The transformer of a mains supply stands on an upright circuit board. This part seats it there and keeps its core away from the mains side.

- Core: 44.6 × 14.8 mm on the board side, about 90 g. Datum: the centre of that face, with the long side as the axis.
- The coil's round cheeks are 32.1 mm across, centred 22 mm above the core's underside.
- All leads run straight down into the board, 11.5 mm to either side of the axis. The two primary leads are 1.3 mm thick, 13.5 mm from the centre toward one end. The four secondary leads are 2.8 mm thick, 7 and 12.5 mm toward the other end.
- Two headed, knurled 1.2 mm pins anchor the primary end to the board, 19 mm from the centre and also 11.5 mm off the axis.
- The core counts as part of the 24 V side. The primary's wire is 1.7 mm thick with its insulation, which ends at the top of this part's plate. From there down the 1.3 mm leads are bare, and they need at least 6 mm over surfaces to the core.
- It must stand soldering and warm air for ten years.
- Quantity: 30,000 a year.

The distance from the primary's bare ends to the core decides the shape. The insulated wire is too thick for its hole, so the lead is already bare at the plate's top. On a flat plate the path would be only 11.5 − 0.65 − 7.4 = 3.5 mm across, which misses the 6 mm. The core therefore sits in a pocket with a closed floor and walls 7 mm high. The path now runs 2.2 mm to the wall, 7 mm up and 1.2 mm over its top to the core, about 10 mm in all. The insulation must reach down to the plate: a lead left bare up to the wall's top would pass the core at 3.5 mm.

The pocket measures 44.8 × 15 mm at its floor, 0.2 mm more than the core each way. Its walls are 1.2 mm thick at the root and end just below the coil's cheeks.

The plate widens to 28 mm to reach the leads. Its holes are 0.3 mm larger than the leads, which leaves room for glue, so the leads also act as pins. The anchor holes are 1.15 mm, a press fit for the knurled pins. These help the primary end, where the leads are thin.

It is moulded in flame-retardant, glass-filled PBT, which stays stiff when warm. Pocket and holes all draw in one direction.

The model, in build123d:

```python
"""Transformer base. Its closed pocket parts the core from the board and from the primary's bare ends; the leads are glued in its holes as pins.

X runs along the core's long side, with the secondary toward +X. Z = 0 is the plate's underside, on the board; the core's face lies at Z = 2.
"""

from build123d import *

PLAY = 0.1
DRAFT = 0.6
HOLES = {"lead": 1.2, "bridge": 1.6, "header": 1.1, "small": 1.5, "large": 2, "choke": 1.8, "primary": 1.6, "secondary": 3.1, "mains": 1.6, "earth": 2.15, "screw": 3.2}
CORE_T = 14.8
CORE_H = 22.3
ROW_X = 11.5
PRIMARY_ENDS = [(x, -13.5) for x in (-ROW_X, ROW_X)]
SECONDARY_ENDS = [(x, z) for x in (-ROW_X, ROW_X) for z in (7, 12.5)]  # the starts of both halves, then their finishes
ANCHORS, ANCHOR_D = [(x, -19) for x in (-ROW_X, ROW_X)], 1.2
PLINTH_W, PLINTH_ZS, PLINTH_T, POCKET_T, POCKET_H = 28, (-21.5, 16), 2, 1.2, 7
CUT = Mode.SUBTRACT


def outline(corners):
    """A face from corners (u, v), or (u, v, radius) where they are rounded."""
    with BuildSketch() as sketch:
        Polygon(*[c[:2] for c in corners], align=None)
        for u, v, r in (c for c in corners if len(c) == 3):
            fillet(sketch.vertices().sort_by_distance((u, v))[0], r)
    return sketch.sketch


def both_sides(right):
    return right + [(-x, *rest) for x, *rest in reversed(right)]


length, width = 2 * (CORE_H + PLAY), CORE_T + 2 * PLAY
holes = ((HOLES["primary"], PRIMARY_ENDS), (HOLES["secondary"], SECONDARY_ENDS), (ANCHOR_D - 0.05, ANCHORS))
with BuildPart() as base:
    with BuildSketch():
        Rectangle(length + 2 * POCKET_T, width + 2 * POCKET_T)
        add(outline([(z, x, 1.5) for x, z in both_sides([(PLINTH_W / 2, z) for z in PLINTH_ZS])]))
        for d, places in holes:
            with Locations(*[(z, x) for x, z in places]):
                Circle(d / 2, mode=CUT)
    extrude(amount=PLINTH_T)
    with BuildSketch(Plane.XY.offset(PLINTH_T)):
        Rectangle(length + 2 * POCKET_T, width + 2 * POCKET_T)
    extrude(amount=POCKET_H, taper=DRAFT)
    with BuildSketch(Plane.XY.offset(PLINTH_T)):
        Rectangle(length, width)
    extrude(amount=POCKET_H, taper=-DRAFT, mode=CUT)

result = base.part
```
